A small computing board lies in an open tray inside the forearm socket of a prosthetic hand. It needs a cover that also holds it down. Datum: centre of the board's top face, X along its length.

- The board is 46 × 36 × 1.2 mm, with 2.4 mm holes at (±19.5, ±14.5).
- The tray's rim is level with the board's top: 50.4 × 40.4 mm outside, corners of 3.5 mm, wall 1.6 mm.
- Under each board hole the tray has a post with a 1.7 mm pilot hole, 3.7 mm long. It runs out through the tray's floor, which lies on a shelf.
- Plugs leave through both long sides from X = −4 to 13, and through the +X end from Y = −5 to 5, up to 3.6 mm above the board.
- Keep at least 5 mm clear above the board.
- Total height above the board: 10 mm at most.
- Body warmth and damp air; leads are tugged in service.
- 600 a year.

The cover has to clamp the board and let three sets of leads out. I print it in PA12 powder: 600 a year don't pay for a mould.

It follows the tray's outline with the same 1.6 mm wall and stands 7.1 mm high. A 1.4 mm roof leaves 5.7 mm over the board. Four 6.4 mm posts reach down to the level of the tray's rim, so that the screws press straight through post, board and tray post and don't bend the roof. The lid's own rim ends 0.4 mm higher, so that the posts land first: the board may be 0.12 mm thin and the prints 0.2 mm out, and a lid with its rim level with the posts would then stand on the tray's rim and leave the board up to 0.3 mm loose.

The screw heads sit in 4.6 mm counterbores, 4.6 mm above the board. A 2.2 × 9.5 mm tapping screw then has 9.5 − 4.6 − 1.2 = 3.7 mm left, which is the full depth of the pilot hole. It must be the flat-ended kind: a pointed one may be 0.8 mm over length and would lift the tray off its shelf. With a thin board and short prints a flat tip can still stand out by 0.3 mm; it must then be filed flush before the tray goes on its shelf. The flat end takes about 1.6 mm, the screw may be 0.8 mm short, and a thick board and tall prints take up to 0.3 mm more, so full thread is sure to grip over only 3.7 − 1.6 − 0.8 − 0.3 = 1.0 mm. At a cautious 12 MPa of shear in PA12 that holds π × 2.2 × 1.0 × 12 = 83 N a screw, still more than a tug on a lead. The windows are open at the rim, so the lid drops over leads that are already plugged in. The top edge is rounded by 1 mm.

The part in build123d (millimetres):

```python
"""Box lid. Its bosses clamp the board to those of the box, the brief's tray.

Z = 0 is the tray's underside, so the brief's datum, the board's top, lies at Z = 4.9.
"""

from build123d import *

CUT = Mode.SUBTRACT
MAIN_T = 1.2
MAIN_HOLES = ((19.5, 14.5), (-19.5, 14.5), (-19.5, -14.5), (19.5, -14.5))
BOX = (50.4, 40.4, 12)
BOX_WALL = 1.6
BOX_SEAT = 3.7
LID_GRIP = 4.6
RIM_GAP = 0.4      # from the tray's rim up to the lid's, so that the bosses land on the board first


def rod(at, way, d, length, end_d=None):
    """A cylinder, or a cone if the far end differs."""
    plane = Plane(origin=at, z_dir=way)
    return Solid.make_cylinder(d / 2, length, plane) if end_d is None else Solid.make_cone(d / 2, end_d / 2, length, plane)


def block(low, high):
    return Solid.make_box(*(b - a for a, b in zip(low, high)), Plane(origin=low))


def drill(at, way, d, depth):
    add(rod(at, way, d, depth), mode=CUT)


def cross_hole(at, d):
    drill((*at, -20), (0, 0, 1), d, 40)


def box_windows():
    """For the plugs at both long sides and at the +X end."""
    low, high = BOX_SEAT + MAIN_T - 0.4, BOX_SEAT + MAIN_T + 3.6
    return [block((-4, -30, low), (13, 30, high)), block((20, -5, low), (30, 5, high))]


seam = BOX_SEAT + MAIN_T
with BuildPart() as part:
    with BuildSketch(Plane.XY.offset(seam + RIM_GAP)):
        RectangleRounded(*BOX[:2], 3.5)
    extrude(amount=BOX[2] - seam - RIM_GAP)
    fillet(part.edges().group_by(Axis.Z)[-1], 1)
    with BuildSketch(Plane.XY.offset(seam)):
        RectangleRounded(BOX[0] - 2 * BOX_WALL, BOX[1] - 2 * BOX_WALL, 2)
    extrude(amount=BOX[2] - seam - 1.4, mode=CUT)
    for at in MAIN_HOLES:
        add(rod((*at, seam), (0, 0, 1), 6.4, BOX[2] - seam - 1))
        cross_hole(at, 2.5)
        drill((*at, seam + LID_GRIP), (0, 0, 1), 4.6, 5)
    add(box_windows(), mode=CUT)

result = part.part
```
